Between the copper and the steel of a motor's stator, each of 24 slots needs an insulating lining, 120,000 a year. Taking the core's end face and the slot's inner end as datums, a slot is 110 mm long and 13 mm deep, widens from 3.9 to 7.4 mm, and has 1 mm radii at the bottom corners. Its 23 wires, 1.1 mm thick with their enamel, enter through the narrow end, which a separate wedge then closes by lapping 3 mm down inside the lining; beyond the core they turn aside from 2.7 mm out. The drive switches up to 680 V, the copper may reach 150 °C, and resin later fixes everything.

PPSU softens only above 200 °C, so it keeps its shape and insulation beside copper at 150 °C. The film is drawn hot to the slot's section, which is the same along its whole length, and then cut off. That is a cheap way to 120,000 pieces, and no fold has to be made at the winding bench.

The liner is a channel that follows the slot's two sides and bottom, with the corners rounded to match. Its inner end stays open for the wires. The wall is 0.5 mm, which is stiff enough to be pushed in over 110 mm. It takes 16 of the slot's 73 mm², over a fifth, but the 23 wires need only 28 mm², even if each fills a square of 1.1 mm.

It is 115 mm long, so 2.5 mm stand out at each end. That keeps the wires off the core's sharp edge where they turn, lengthens the path over the surface from copper to steel, and ends just short of the turn.

The model, in CadQuery:

```python
"""Slot liner.

x is the distance from the motor's axis, with the slot's inner end at 30.3;
z runs along the core from its middle, with the core's end faces at -55 and 55.
"""

import math
import cadquery as cq

STACK_L = 110
SLOTS = 24
TOOTH_W = 4
SLOT_TOP = 30.3
SLOT_BOTTOM = 43.3
SLOT_R = 1
SLOT_PITCH = 360 / SLOTS
LINER_T, LINER_OUT = 0.5, 2.5

LINER_L = STACK_L + 2 * LINER_OUT


def slot_half_width(radius, inset=0):
    half = math.radians(SLOT_PITCH / 2)
    return radius * math.tan(half) - (TOOTH_W / 2 + inset) / math.cos(half)


def slot_room(top, inset):
    """The slot's room from a radius outward, drawn in by inset, as long as the liner."""
    bottom = SLOT_BOTTOM - inset
    top_y = slot_half_width(top, inset)
    bottom_y = slot_half_width(bottom, inset)
    return (
        cq.Workplane("XY")
        .polyline([(top, -top_y), (bottom, -bottom_y), (bottom, bottom_y), (top, top_y)])
        .close()
        .extrude(LINER_L / 2, both=True)
        .edges("|Z and >X")
        .fillet(SLOT_R - inset)
    )


result = slot_room(SLOT_TOP, 0).cut(slot_room(SLOT_TOP - 1, LINER_T))
```
